The rigid back of a powered ankle brace, open in front. Datum: ankle axis at mid-foot; x forward, y inward, z up.

- Leg room, as z/centre x/centre y/radius: 20/0/−1/45.6, 56/−1.5/0/46.6, 92/−2.5/1.5/48.6, 128/−3.5/4/52.1, 164/−4.5/7.5/56.6, 200 upward/−5/9/58.6.
- Outer frame, face y = −53, at (x,z): M4 threads (6,70), (3,128), (−14,187); M3 screws through the frame into the drive's cover (−31.5,58), (−31.5,198); the cover's front screws, to be reached (18,58), (−1,146).
- Inner frame, leaning out 10°: M4 screws at x = 0, (y,z) = (55.5,75.9), (76,192.1).
- Strap wings, inside: faces at y = 9 ± 56, 4 mm rivets at x = −12, z = 228.
- Junction box, 29 × 66: seat centre (−60.8,24.9,125), turned 20° inward; M3 screws ±19.5 across; board screws 17 below and 23 above centre; 10 mm sleeve above and M12 gland below, both 13.5 out.
- Load: 10 N m driving; stops 42 N m outside, 28 inside.
- Top below 300. 100 yearly.

So many seats at odd angles on a tapering tube suit printing: pads, bosses and the junction box's seat grow with the wall, and no mould is needed. PA12 is tough and takes melted-in inserts.

The wall is 2.4 mm and ends 262 mm up. An open tube driven on one side would wring, so two hoops, 7 mm wide, cross the back at heights of 64 and 192.5 mm, close to both frames' screws. Behind the calf they stand 10 mm or more off the wall, where material stiffens best.

The outermost outer screws are 140 mm apart: 42/0.14 = 300 N each. Pads under the heads are 3.5 mm thick, and the heads sink into them, away from the leg. These screws are driven from inside, so 5.5 mm holes in the opposite wall let the key through. Openings of 7.5 mm expose the other two screws.

Hollowed tongues at the junction box carry the sleeve and close the gland's slot.

The part in FreeCAD (millimetres):

```python
"""Calf shell."""

import math
import FreeCAD as App
import Part
from FreeCAD import Vector

FRAME_T = 3
RIVET_HOLE = 4.2
M3_HOLE = 3.4
M3_SINK = 6.72
DRIVE_Y = 56  # outer frame's outer face from the middle of the foot
COVER_SCREWS = [(18, 58), (-31.5, 58), (-1, 146), (-31.5, 198)]
SHELL_SCREWS, SHELL_PAD_T = [(6, 70), (3, 128), (-14, 187)], 3.5  # their heads lie under the inner face
THROUGH_SCREWS = COVER_SCREWS[1::2]  # the cover's rear screws hold the shell too, so that its hoops are fixed at their roots
CUFF_X, CUFF_Y, CUFF_R, CUFF_FROM, CUFF_TOP = -5, 9, 61, 200, 262
SHELL_ROWS = [(20, 0, -1, 48), (56, -1.5, 0, 49), (92, -2.5, 1.5, 51), (128, -3.5, 4, 54.5), (164, -4.5, 7.5, 59), (CUFF_FROM, CUFF_X, CUFF_Y, CUFF_R)]  # height, centre x and y, radius
SHELL_WALL = 2.4
HOOPS, HOOP_T = [(64, -1.5, 0, 63, 6), (192.5, CUFF_X, CUFF_Y, 71, -14)], 7
SHELL_TRIM = [(-80, 56), (-42, 50), (-24, 26), (20, 26), (22, 178), (3, 212), (3, CUFF_TOP), (-80, CUFF_TOP)]
INNER_SHANK_Y = 52.5
INNER_SHANK_KNEE = 50
INNER_SHANK_FLARE = 10
INNER_SCREWS = (26, 144)  # up the flared leg
STRAP_Z = 228
WING_REACH = 56
BUTTON_X = -12
BUTTON_BOSS = 5.5
CAP_RIVET_D = 12
CONDUIT_D = 10
CRADLE_LIP = 1.3  # flat left on each side of the hollow that it lies in
KEY_HOLE, DRIVER_HOLE = 7.5, 5.5  # in the calf shell: behind the cover's front screws, and opposite the shell's own
POD_ABOUT, POD_R, POD_TURN, POD_Z = (-3.5, 4), 61, 20, (92, 158)  # junction box behind the calf, turned toward the inner side
POD_W = 29
POD_L = POD_Z[1] - POD_Z[0]
POD_WALL = 2
GLAND_WALL = 4
POD_EAR = 19.5
POD_LEAD_Z = 13.5
GLAND_NOTCH = 12.4
JUNCTION_HOLES = 20
JUNCTION_POST = 3
INSERT_L, INSERT_DEEP = 6, 7  # slim heat-set inserts, drawn at the size of their holes: the thread and 1
X, Y, Z = Vector(1, 0, 0), Vector(0, 1, 0), Vector(0, 0, 1)
INWARD = App.Rotation(X, -90)
FLARE = App.Placement(Vector(0, INNER_SHANK_Y, INNER_SHANK_KNEE), App.Rotation(X, -INNER_SHANK_FLARE))
BACKWARD = App.Rotation(Vector(0, -1, 0), Vector(0, 0, 1), Vector(-1, 0, 0))
POD = App.Placement(Vector(*POD_ABOUT, sum(POD_Z) / 2), App.Rotation(Z, -POD_TURN)) * App.Placement(Vector(-POD_R, 0, 0), BACKWARD)


def side_cut(corners, radius):
    """A face in the XZ plane: a polygon with rounded corners."""
    points = [Vector(x, 0, z) for x, z in corners]
    arcs = []
    for i, corner in enumerate(points):
        back = (points[i - 1] - corner).normalize()
        ahead = (points(i + 1) if callable(points) else points[(i + 1) % len(points)]) - corner
        ahead.normalize()
        half = back.getAngle(ahead) / 2
        middle = (back + ahead).normalize()
        reach = radius / math.tan(half)
        arcs.append((corner + back * reach, corner + middle * (radius / math.sin(half) - radius), corner + ahead * reach))
    edges = []
    for i, arc in enumerate(arcs):
        edges.append(Part.Arc(*arc).toShape())
        edges.append(Part.LineSegment(arc[2], arcs[(i + 1) % len(arcs)][0]).toShape())
    return Part.Face(Part.Wire(edges))


def calf(inset):
    circles = [Part.Wire(Part.makeCircle(r - inset, Vector(x, y, z), Z)) for z, x, y, r in SHELL_ROWS]
    body = Part.makeLoft(circles, True, False, False, 8)
    cuff = Part.makeCylinder(CUFF_R - inset, CUFF_TOP + 1 - CUFF_FROM, Vector(CUFF_X, CUFF_Y, CUFF_FROM))
    return body.fuse(cuff)


def inner_screw_seats():
    return [FLARE * App.Placement(Vector(0, -FRAME_T / 2, up), INWARD) for up in INNER_SCREWS]


def button_seat(side):
    """On the wing's outer face, looking out."""
    return App.Placement(Vector(BUTTON_X, CUFF_Y + side * WING_REACH, STRAP_Z), App.Rotation(X, -90 * side))


def seated_cylinder(seat, radius, bottom, top, x=0, y=0):
    """A cylinder along the seat's own Z, between two heights over it."""
    return Part.makeCylinder(radius, top - bottom, Vector(x, y, bottom)).transformed(seat.toMatrix())


def cradle(d, length, height=POD_LEAD_Z):
    """A block that stands on z = 0, and carries something round that lies along Y at this height."""
    width = d - 0.2
    top = height - math.sqrt((d / 2) ** 2 - (width / 2 - CRADLE_LIP) ** 2)
    block = Part.makeBox(width, length, top, Vector(-width / 2, -length / 2, 0))
    return block.cut(Part.makeCylinder(d / 2, length, Vector(0, -length / 2, height), Y))


def shell_hoop(z, x, y, radius, front):
    outer, inner = FRAME_T - DRIVE_Y + 0.3, INNER_SHANK_Y - FRAME_T + (z - INNER_SHANK_KNEE) * math.tan(math.radians(INNER_SHANK_FLARE))
    hoop = Part.makeCylinder(radius, HOOP_T, Vector(x, y, z - HOOP_T / 2))
    hoop = hoop.makeFillet(1.5, [e for e in hoop.Edges if isinstance(e.Curve, Part.Circle)])
    outer_side = Part.makeBox(front + 90, -outer, CUFF_TOP, Vector(-90, outer, 0))
    inner_side = Part.makeBox(6 + 90, inner, CUFF_TOP, Vector(-90, 0, 0))
    return hoop.common(outer_side.fuse(inner_side).removeSplitter())


frame_face = DRIVE_Y - FRAME_T
screws = [(SHELL_SCREWS, 4.5, 8.96), (THROUGH_SCREWS, M3_HOLE, M3_SINK)]

shell = calf(0)
shell = shell.fuse([shell_hoop(*hoop) for hoop in HOOPS])
pads = []
for places, _, head in screws:  # pads under the outer frame
    for x, z in places:
        pads.append(Part.makeCylinder(head / 2 + 3, frame_face / 2, Vector(x, -frame_face, z), Y))
shell = shell.fuse(pads)
shell = shell.fuse([seated_cylinder(seat, 6, -12, 0) for seat in inner_screw_seats()])

# seat of the junction box, hollow and open below
pod_seat = Part.makeBox(POD_W, POD_L, 16, Vector(-POD_W / 2, -POD_L / 2, -16))
hollow_w = POD_W - 2 * POD_WALL
pod_seat = pod_seat.cut(Part.makeBox(hollow_w, POD_L, 16, Vector(-hollow_w / 2, -POD_L, -JUNCTION_POST - 1 - 16)))
shell = shell.fuse(pod_seat.transformed(POD.toMatrix()))
shell = shell.fuse([seated_cylinder(POD, 4.5, -20, 0, x) for x in (-POD_EAR, POD_EAR)])
post_places = (-JUNCTION_HOLES + 3, JUNCTION_HOLES + 3)
shell = shell.fuse([seated_cylinder(POD, 2.75, 0, JUNCTION_POST, 0, y) for y in post_places])
tongues = [  # tongues that close the notches in the junction box's cover
    cradle(CONDUIT_D, POD_WALL - 0.2).translated(Vector(0, POD_L / 2 - POD_WALL / 2, 0)),
    cradle(GLAND_NOTCH - 0.2, GLAND_WALL - 0.6).translated(Vector(0, GLAND_WALL / 2 - POD_L / 2, 0)),
]
shell = shell.fuse([tongue.transformed(POD.toMatrix()) for tongue in tongues]).removeSplitter()

shell = shell.cut(calf(SHELL_WALL))
trim = side_cut(SHELL_TRIM, 9).translated(Vector(0, -90, 0)).extrude(Vector(0, 180, 0))
shell = shell.common(trim)

button_seats = [button_seat(-1), button_seat(1)]
shell = shell.fuse([seated_cylinder(seat, CAP_RIVET_D / 2 + 0.5, 0, BUTTON_BOSS) for seat in button_seats]).removeSplitter()
shell = shell.cut([seated_cylinder(seat, RIVET_HOLE / 2 + 0.1, 0, BUTTON_BOSS) for seat in button_seats])

for places, hole, head in screws:
    for x, z in places:
        seat = Vector(x, SHELL_PAD_T - frame_face, z)
        shell = shell.cut(Part.makeCylinder(hole / 2, SHELL_PAD_T, Vector(x, -frame_face, z), Y))
        shell = shell.cut(Part.makeCone(head / 2, hole / 2, (head - hole) / 2, seat, -Y))
        shell = shell.cut(Part.makeCylinder(head / 2 + 0.15, frame_face, seat, Y))
        shell = shell.cut(Part.makeCylinder(DRIVER_HOLE / 2, 130, seat, Y))

(x, z), r = COVER_SCREWS[0], KEY_HOLE / 2  # the front one is open to the edge
corners = [Vector(x + dx, -frame_face, z + dz) for dx, dz in [(0, r), (KEY_HOLE, r), (KEY_HOLE, -r), (0, -r)]]
slot = [Part.LineSegment(a, b).toShape() for a, b in zip(corners, corners[1:])]
slot.append(Part.Arc(corners[3], Vector(x - r, -frame_face, z), corners[0]).toShape())
shell = shell.cut(Part.Face(Part.Wire(slot)).extrude(Vector(0, frame_face / 2, 0)))
x, z = COVER_SCREWS[2]
shell = shell.cut(Part.makeCylinder(r, frame_face / 2, Vector(x, -frame_face, z), Y))

shell = shell.cut([seated_cylinder(seat, 2.5, -INSERT_L - 0.5, 0) for seat in inner_screw_seats()])
shell = shell.cut([seated_cylinder(POD, 2, -INSERT_DEEP, 0, x) for x in (-POD_EAR, POD_EAR)])
shell = shell.cut([seated_cylinder(POD, 0.85, JUNCTION_POST - 5.8, JUNCTION_POST, 0, y) for y in post_places])

result = shell
Part.show(result)
```
